Seven layers of ash, four boards and three spacers between them, form the shell of a rope block. Four fasteners hold the stack together for the life of the block; this is one of them.

- Holes: 8.4 mm through all layers.
- Each end bears on a steel washer, 16 mm outside, 8.4 mm bore and 1.6 mm thick.
- Distance between the washers' outer faces: 198.2 mm.
- Nothing may stand more than 3.5 mm above a washer, or catch rope and scratch spars.
- Load: the clamping of the stack, and knocks. The hoisting load doesn't pass through it.
- It must not work loose as the wood swells and dries, and it lives in salt spray.
- Number: 800 a year.

The fastener never has to come out, and must not shake loose. That favours a rivet over a bolt; an ordinary M8 nut is also over 6 mm high, against 3.5 mm allowed.

An 8 mm rod slips through the 8.4 mm holes. It is mild steel S235, soft enough to peen cold, sawn to length and zinc-plated. Both ends are closed over the washers once the stack is together, so no headed blank is needed. Peening breaks the zinc at the ends, so they are touched up and painted.

Each finished head is a low dome, 13 mm across and 2.5 mm high. It laps 2.3 mm over the washer's bore all round and stays inside the washer's rim, with no corner to catch a rope. The closed rivet measures 203.2 mm over its heads.

The part in OpenSCAD (millimetres):

```openscad
// Shell rivet. A rod, peened over a washer at each end.

$fn = 96;

CHEEK_T = 32;
PARTITION_T = 19;
SLOT_W = 32;
RIVET_D = 8;
RIVET_HEAD_D = 13;
RIVET_HEAD_H = 2.5;
WASHER_T = 1.6;
SEAT_DEPTH = 1.5;
PITCH = SLOT_W + PARTITION_T;
CHEEK_Z = SLOT_W / 2 + PITCH;
OUTSIDE_Z = CHEEK_Z + CHEEK_T;
WASHER_Z = OUTSIDE_Z - SEAT_DEPTH;
RIVET_GRIP = 2 * (WASHER_Z + WASHER_T);

z = RIVET_GRIP / 2;
r = RIVET_HEAD_D / 2;
top = z + RIVET_HEAD_H;
dome_r = (r^2 + RIVET_HEAD_H^2) / (2 * RIVET_HEAD_H);
dome_angle = asin(r / dome_r);
dome_steps = 24;

// Upper half of the outline, from the rod out to the rim and over the dome.
upper = [
    [RIVET_D / 2, z],
    for (i = [0 : dome_steps])
        let (a = dome_angle * (1 - i / dome_steps))
            [dome_r * sin(a), top - dome_r * (1 - cos(a))]
];
lower = [for (i = [len(upper) - 1 : -1 : 0]) [upper[i][0], -upper[i][1]]];

rotate_extrude()
    polygon(concat(upper, lower));
```
